- End plate that fixes a dual-slot PCIe card to the server chassis and lets its cooling air out.
- Datum, mm: x from the card's top edge, z from its rear face.
- Chassis: flange face at x 6.3, 120 from there to the tips of two tongues, 10.2 wide, at z 10.1 and 30.42. Flange 11.4 deep, with open slots for 6-32 screws at z 7 and 27.32. Nominal sheet 0.86. No screw head may stand proud.
- Card frame: its end lies 0.3 behind the plate's inner plane. Countersunk M2.5 screws, heads 4.7, at x 11.4/93.8, z 16.1/34.1. The frame's holes are countersunk to 3.4, to take the tip of the head's cone, which reaches 0.3 through a 0.8 sheet.
- Air duct: x 9–96, z 13.6–37, to be as open as possible. The bay at x 5–33, z 4–11.6 needs some air too.
- Three DisplayPort sockets, 17.7 x 6.4 over their lips, at x 42.8, 64.35 and 85.9, z 7.55.
- 59 N in its plane under shock; 100,000 pieces yearly.

A flat plate with one bend and many openings is work for a progressive die. I take DC01 steel in 0.8 mm stock sheet, 0.06 mm under nominal, and nickel plate it.

The air window is 86.4 x 22.4 mm. The four screws lie inside its corners, so lobes of metal stay around them and the rest is open.

A band around the window is pressed 0.3 mm inward. Its inner side meets the frame's end, and its outer side puts the countersunk heads 0.2 mm below the plate's face.

Beside the sockets, 24 square vents of 2 mm at 2.85 mm pitch leave webs of 0.85 mm, just over one thickness. The socket cutouts are 18.7 x 7 mm, which clears the lips by 0.5 mm at the ends and 0.3 mm above and below. One lower corner follows the socket's key.

The flange bends with an inside radius of one thickness.

The model, in FreeCAD:

```python
"""Bracket. Lies on its inner face; y is the card's z."""

import math

import FreeCAD as App
import Part
from FreeCAD import Vector

SLOT_PITCH = 20.32
PORT_X = 42.8
PORT_PITCH = 21.55
PORT_Z = 7.55
PORTS = [PORT_X + i * PORT_PITCH for i in range(3)]
BRACKET_T = 0.8
FLANGE_X = 6.3
BRACKET_LENGTH = 120
BRACKET_LOW = 2.2
BRACKET_HIGH = 39.4
TONGUE_W, TONGUE_L, TONGUE_Z, SHOULDER_X = 10.2, 6.8, 10.1, 105.2
FLANGE_W, FLANGE_LOW, FLANGE_HIGH, FLANGE_DROP, FLANGE_TAB = 11.4, 3.6, 37.6, 1.2, 3.4
SCREW_SLOT_Z, SCREW_SLOT, FLANGE_HOLE, FLANGE_HOLE_AT = 7, 4, (4.4, 5.6), (5.5, 21.5)
WINDOW_AT, WINDOW, LOBE_R, RECESS, RECESS_R, RECESS_DEPTH = (52.6, 25.1), (86.4, 22.4), 3.1, (88.2, 24.2), 3, 0.3
BRACKET_SCREWS = [(WINDOW_AT[0] + i * 41.2, WINDOW_AT[1] + j * 9) for i in (-1, 1) for j in (-1, 1)]
HEAD_D, BRACKET_HOLE = 4.7, 3.6
VENT, VENT_PITCH, VENT_GRID, VENTS_AT = 2, 2.85, (8, 3), (20, 7.8)
PORT_CUTOUT, CUTOUT_KEY = (18.7, 7), 3


def rounded(points):
    """A face from corners (x, y) or (x, y, radius)."""
    corners = []
    for i, p in enumerate(points):
        corner = Vector(p[0], p[1], 0)
        if len(p) == 2:
            corners.append([corner])
            continue
        r = p[2]
        before = (Vector(*points[i - 1][:2], 0) - corner).normalize()
        after = (Vector(*points[(i + 1) % len(points)][:2], 0) - corner).normalize()
        half = before.getAngle(after) / 2
        middle = (before + after).normalize() * (r / math.sin(half) - r)
        corners.append([corner + before * (r / math.tan(half)), corner + middle, corner + after * (r / math.tan(half))])
    edges = []
    for i, corner in enumerate(corners):
        edges.append(Part.LineSegment(corners[i - 1][-1], corner[0]).toShape())
        if len(corner) == 3:
            edges.append(Part.Arc(*corner).toShape())
    return Part.Face(Part.Wire(edges))


def rectangle(width, height, r):
    """A centred rectangle with round corners."""
    w, h = width / 2, height / 2
    return rounded([(-w, -h, r), (w, -h, r), (w, h, r), (-w, h, r)])


def keyed(width, height, key, r):
    """The DisplayPort outline: one lower corner is cut."""
    w, h = width / 2, height / 2
    return rounded([(-w, h, r), (-w, key - h, r), (key - w, -h, r), (w, -h, r), (w, h, r)])


def bracket_plate():
    """The face of the bracket, from the bend to the tongues."""
    root, tip = FLANGE_X + BRACKET_T, FLANGE_X + BRACKET_LENGTH
    neck, r = tip - TONGUE_L, 0.5
    z0, z1, z2, z3 = [TONGUE_Z + i * SLOT_PITCH + j * TONGUE_W / 2 for i in (0, 1) for j in (-1, 1)]
    low, high = BRACKET_LOW + 1, BRACKET_HIGH - 1
    return rounded([(root, FLANGE_LOW), (root + 0.4, FLANGE_LOW, r), (root + 1, BRACKET_LOW, r), (SHOULDER_X + 0.4, BRACKET_LOW, r), (SHOULDER_X + 1, low, r),
                    (neck - z0 + low, low, r), (neck, z0, r), (tip, z0, 2), (tip, z1, 2), (neck, z1, r), (neck - (z2 - z1) / 2, (z1 + z2) / 2, 1.5), (neck, z2, r),
                    (tip, z2, 2), (tip, z3, 2), (neck, z3, r), (neck - high + z3, high, r), (SHOULDER_X + 1, high, r), (SHOULDER_X, BRACKET_HIGH, r),
                    (root + 3.2, BRACKET_HIGH, r), (root + 1.4, FLANGE_HIGH, r), (root, FLANGE_HIGH)])


def bracket_window():
    """Air window, with a lobe left around each corner screw."""
    w, h = WINDOW[0] / 2, WINDOW[1] / 2
    x = BRACKET_SCREWS[-1][0] - WINDOW_AT[0] - LOBE_R
    y = BRACKET_SCREWS[-1][1] - WINDOW_AT[1] - LOBE_R
    r = LOBE_R - 0.3
    return rounded([(-x, -h), (x, -h), (x, -y, r), (w, -y), (w, y), (x, y, r),
                    (x, h), (-x, h), (-x, y, r), (-w, y), (-w, -y), (-x, -y, r)])


def bracket_flange():
    """The flange with its 6-32 screw slots; x is measured out from the bracket's face."""
    out, r = FLANGE_W, 1
    slots = [corner for z in (SCREW_SLOT_Z, SCREW_SLOT_Z + SLOT_PITCH) for corner in (
        (out, z - SCREW_SLOT / 2, 1.4), (out - SCREW_SLOT, z - SCREW_SLOT / 2, 1.6), (out - SCREW_SLOT, z + SCREW_SLOT / 2, 1.6), (out, z + SCREW_SLOT / 2, 1.4))]
    return rounded([(BRACKET_T, FLANGE_LOW), (out - FLANGE_TAB, FLANGE_LOW - 0.6, r), (out - FLANGE_TAB, -FLANGE_DROP, r), (out, -FLANGE_DROP, r), *slots,
                    (out, FLANGE_HIGH, r), (BRACKET_T, FLANGE_HIGH)])


def flange_hole():
    """The oblong hole in the flange, centred and long in y."""
    r = FLANGE_HOLE[0] / 2
    h = FLANGE_HOLE[1] / 2 - r
    a, b, c, d = Vector(r, -h, 0), Vector(r, h, 0), Vector(-r, h, 0), Vector(-r, -h, 0)
    return Part.Face(Part.Wire([
        Part.LineSegment(a, b).toShape(),
        Part.Arc(b, Vector(0, h + r, 0), c).toShape(),
        Part.LineSegment(c, d).toShape(),
        Part.Arc(d, Vector(0, -h - r, 0), a).toShape(),
    ]))


t = BRACKET_T

# A pressed pad: its walls spread at 45 degrees over the recess depth.
pad = rectangle(RECESS[0] + 2 * RECESS_DEPTH, RECESS[1] + 2 * RECESS_DEPTH, RECESS_R + RECESS_DEPTH)
pad = pad.translated(Vector(*WINDOW_AT, -RECESS_DEPTH)).extrude(Vector(0, 0, t + RECESS_DEPTH))
pad = pad.makeChamfer(RECESS_DEPTH, [e for e in pad.Edges if e.BoundBox.ZMax < -RECESS_DEPTH / 2])

# Air window, vents and port cutouts
window = bracket_window().extrude(Vector(0, 0, 2 * t)).translated(Vector(*WINDOW_AT, -t))
vent = rectangle(VENT, VENT, 0.4).extrude(Vector(0, 0, 2 * t))
vents = [
    vent.translated(Vector(VENTS_AT[0] + (i - (VENT_GRID[0] - 1) / 2) * VENT_PITCH,
                           VENTS_AT[1] + (j - (VENT_GRID[1] - 1) / 2) * VENT_PITCH, -t))
    for i in range(VENT_GRID[0]) for j in range(VENT_GRID[1])
]
port = keyed(*PORT_CUTOUT, CUTOUT_KEY, 0.8).extrude(Vector(0, 0, 2 * t))
ports = [port.translated(Vector(x, PORT_Z, -t)) for x in PORTS]

# Countersunk screw holes
screws = []
for x, y in BRACKET_SCREWS:
    screws.append(Part.makeCylinder(BRACKET_HOLE / 2, 2 * t, Vector(x, y, -t)))
    screws.append(Part.makeCone(HEAD_D / 2, BRACKET_HOLE / 2, (HEAD_D - BRACKET_HOLE) / 2,
                                Vector(x, y, t - RECESS_DEPTH), Vector(0, 0, -1)))

bracket = bracket_plate().extrude(Vector(0, 0, t)).fuse(pad)
bracket = bracket.cut(pad.translated(Vector(0, 0, t)))
bracket = bracket.cut([window, *vents, *ports, *screws])

root = FLANGE_X + t
bend = Part.Face(Part.makePolygon([
    Vector(root, FLANGE_LOW, 0), Vector(root, FLANGE_HIGH, 0),
    Vector(root, FLANGE_HIGH, t), Vector(root, FLANGE_LOW, t), Vector(root, FLANGE_LOW, 0),
])).revolve(Vector(root, 0, 2 * t), Vector(0, 1, 0), 90)

flange = bracket_flange().extrude(Vector(0, 0, t))
flange = flange.cut(flange_hole().extrude(Vector(0, 0, 3 * t)).translated(Vector(*FLANGE_HOLE_AT, -t)))
flange.Placement = App.Placement(Vector(FLANGE_X, 0, t), App.Rotation(Vector(0, 1, 0), -90))

result = bracket.fuse([bend, flange]).removeSplitter()
Part.show(result)
```
